Inside a small chuck, a ring turns the key's rotation into equal travel of three jaws. Measure forward from the plane of the key pinions' axes. Three radial bevel pinions with 8 teeth, module 2.25, a 33° pressure angle and an 18.4° pitch cone drive it; their teeth run from radius 18.5 to 28.

The ring runs on a 27.95 mm hub in a 54.4 mm cavity whose floor is 16.5 ahead. Jaw teeth, 2.4 thick at 5 mm pitch, reach back to 14.5 ahead; their roots lie at 17.2, with 0.75 fillets. The three jaws' teeth are staggered by a third of a pitch. One pinion may put in 40 N m, and each jaw may then push back with 10.5 kN. The grip must hold when the key is removed. Tooth forms can't be ground. Greased, some dust; 1,000 a year.

The pinions' cone fixes 24 teeth on this ring, so 40 N m at the key becomes 120 N m here. The jaws' 5 mm pitch fixes the spiral. At its 14 mm start the lead angle is atan(5 / 88) = 3.3°, below the friction angle of greased steel, so the grip holds itself.

Worn flanks would loosen the jaws, so the ring is 16MnCr5, case-hardened. Spiral and bevel teeth are finish-milled beforehand, since they can't be ground; only bore and thrust face are ground afterwards.

The ridge is 2.4 mm wide, which leaves the jaw teeth 0.2 mm of play. It stands 2.7 high with 0.75 fillets at its root. Each tooth's tip stops 0.75 short of the opposite root, clear of its fillet, and the flanks overlap by 1.95 mm. Two and a half turns carry the spiral out to 26.5 mm radius. About 2 mm of metal remains at the rim between the bevel teeth's roots and the spiral's floor.

The model, in CadQuery:

```python
"""Scroll; z runs forward from the chuck's back, and the pinions' axes lie at z = 19."""

import math
import cadquery as cq


def sin(angle):
    return math.sin(math.radians(angle))


def cos(angle):
    return math.cos(math.radians(angle))


def tan(angle):
    return math.tan(math.radians(angle))


def atan(slope):
    return math.degrees(math.atan(slope))


pinion_angles = (60, 180, 300)
hub_d = 28
cavity_floor = 35.5
run_play = 0.05
scroll_d, scroll_back = 53.8, 27
scroll_face = cavity_floor - run_play
tooth_fillet = 0.75  # at the roots of the hardened teeth of pinions and jaws, and of the spiral
spiral_start, spiral_pitch, spiral_ridge, spiral_height, spiral_sweep, spiral_arc = 14, 5, 2.4, 2.7, 900, 60
spiral_floor = scroll_face - spiral_height
spiral_base = spiral_pitch / (2 * math.pi)
module, pinion_teeth, scroll_teeth, backlash = 2.25, 8, 24, 0.15
pressure_angle = 33  # the flank that a 60 degree cutter leaves
addendum = 0.85 * module
root_radius = 0.5
pitch_cone = atan(pinion_teeth / scroll_teeth)
cone_distance = module * math.hypot(pinion_teeth, scroll_teeth) / 2
scroll_tip_cone = pitch_cone - atan(addendum / cone_distance)
scroll_vee_cone = pitch_cone + atan((math.pi * module / 4 + backlash / 2) / tan(pressure_angle) / cone_distance)
pinion_z = 19
toe = 18.5
heel = 28
jaw_open = 7
first_tooth = 1  # the teeth begin at the nose, so that two or more of each jaw bear at every opening
scroll_turn = 360 * (spiral_start - jaw_open - first_tooth - spiral_pitch / 2) / spiral_pitch  # with the jaws at jaw_open
first_gear_gap = pinion_angles[0] - scroll_turn
scroll_section = [(hub_d / 2, scroll_back), (toe, scroll_back), (toe, pinion_z + toe * tan(scroll_tip_cone)),
                  (scroll_d / 2, pinion_z + scroll_d / 2 * tan(scroll_tip_cone)), (scroll_d / 2, scroll_face),
                  (hub_d / 2 + 0.3, scroll_face), (hub_d / 2, scroll_face - 0.3)]


def half_section(points):
    """A turned piece's section, to revolve about z."""
    return cq.Workplane("XZ").polyline(points).close()


def spiral_point(angle, offset=0):
    """The ridge's centre line, an involute that rises one pitch a turn; offset is measured outward from it."""
    reach = spiral_start + spiral_pitch * angle / 360 + offset
    return reach * cos(angle) - spiral_base * sin(angle), reach * sin(angle) + spiral_base * cos(angle)


vee = cq.Plane(origin=(0, 0, pinion_z), xDir=(0, -1, 0), normal=(cos(scroll_vee_cone), 0, sin(scroll_vee_cone)))
notch = (
    cq.Sketch()
    .polygon([(0, 0), (6 * tan(pressure_angle), 6), (-6 * tan(pressure_angle), 6), (0, 0)])
    .vertices("<Y")
    .fillet(root_radius)
)
gap = cq.Workplane(vee).workplane(offset=toe - 2).placeSketch(notch).extrude(heel - toe + 5)

groove = (
    cq.Workplane("XY", origin=(0, 0, spiral_floor))
    .circle(scroll_d)
    .moveTo(*spiral_point(0, -spiral_ridge / 2))
)
for a in range(0, spiral_sweep, spiral_arc):
    groove = groove.threePointArc(spiral_point(a + spiral_arc / 2, -spiral_ridge / 2),
                                  spiral_point(a + spiral_arc, -spiral_ridge / 2))
groove = groove.lineTo(*spiral_point(spiral_sweep, spiral_ridge / 2))
for a in range(spiral_sweep, 0, -spiral_arc):
    groove = groove.threePointArc(spiral_point(a - spiral_arc / 2, spiral_ridge / 2),
                                  spiral_point(a - spiral_arc, spiral_ridge / 2))
groove = (
    groove.close()
    .extrude(cavity_floor - spiral_floor)
    .faces("<Z")
    .edges()
    .filter(lambda e: e.Length() < 2 * scroll_d)  # the ridge's outline, without the rim
    .fillet(tooth_fillet)
)

scroll = half_section(scroll_section).revolve(360, (0, 0, 0), (0, 1, 0)).cut(groove)
for i in range(scroll_teeth):
    scroll = scroll.cut(gap.rotate((0, 0, 0), (0, 0, 1), first_gear_gap + 360 * i / scroll_teeth))

result = scroll
```
